- The lever by which a control rod tilts a model aeroplane's foam elevator.
- Datum: the elevator's upper face, at the centre of a 2.86 mm hole through its 5 mm of foam.
- Beneath the foam lies a backing plate, 1.2 mm thick, with the same hole. It is glued to the lever, and the lever to the foam.
- The hinge axis lies 0.7 mm below the datum face and 6.2 mm ahead of the hole.
- The rod ends in a snap-on socket for a 3 mm ball. It moves 3 mm each way, roughly parallel to the face, and should turn the elevator about 20°.
- Worst pull: 3.8 N, with the servo at its peak at the end of its swing and the other elevator free.
- Needed: 100,000 a year, two to an aircraft.

Travel fixes the height. For 3 mm to give about 20°, the ball must stand some 8.3 mm above the hinge, so its centre is 7.6 mm above the foam.

Foam cannot hold a small foot against 3.8 N up there. A 6 × 5.5 mm base, 1.2 mm thick, spreads the push, and a 2.8 mm peg goes right through to the backing plate, ending 0.2 mm beyond it.

The stalk tapers from 3.2 mm at the base to 1.3 mm inside the ball, which leaves the socket room to tilt. The worst bending is about 5 mm up, where it is 1.9 mm thick: 3.8 N × 2.6 mm gives some 15 MPa, against about 40 for ABS. A small collar strengthens the foot.

It is injection moulded in ABS. The tool parts lengthwise through ball, stalk and peg, so a plain two-part tool releases the ball.

The part in FreeCAD (millimetres):

```python
"""Horn."""

import math
import FreeCAD as App
import Part
from FreeCAD import Vector

STOUT_WALL = 1.2
TAIL_T = 5
HORN_BASE = 6
HORN_PEG = 2.8
BALL_D = 3
BALL_UP = 7.6
HORN_COLLAR = 4.2


def pin(x, y, d, z0, z1, draft):
    """An upright round pin of diameter d at z0 that narrows toward z1."""
    high = z1 - z0
    return Part.makeCone(d / 2, d / 2 - high * math.tan(math.radians(draft)), high, Vector(x, y, z0))


def make_horn():
    """Its base lies on the elevator at z = 0, and its peg goes through the foam into the plate."""
    width = HORN_BASE - 0.5
    base = Part.makeBox(HORN_BASE, width, STOUT_WALL, Vector(-HORN_BASE / 2, -width / 2, 0))
    base = base.makeFillet(0.8, [e for e in base.Edges if e.BoundBox.ZLength > STOUT_WALL / 2])
    post = pin(0, 0, HORN_PEG + 0.4, 0, BALL_UP - 0.5, 7.5)
    collar = pin(0, 0, HORN_COLLAR, STOUT_WALL, STOUT_WALL + 0.5, 35)
    ball = Part.makeSphere(BALL_D / 2, Vector(0, 0, BALL_UP))
    peg_length = TAIL_T + STOUT_WALL + 0.2
    peg = Part.makeCylinder(HORN_PEG / 2, peg_length, Vector(0, 0, -peg_length))
    peg = peg.makeChamfer(0.2, [e for e in peg.Edges if e.CenterOfMass.z < -peg_length + 0.1])
    return base.multiFuse([post, collar, ball, peg]).removeSplitter()


result = make_horn()
Part.show(result)
```
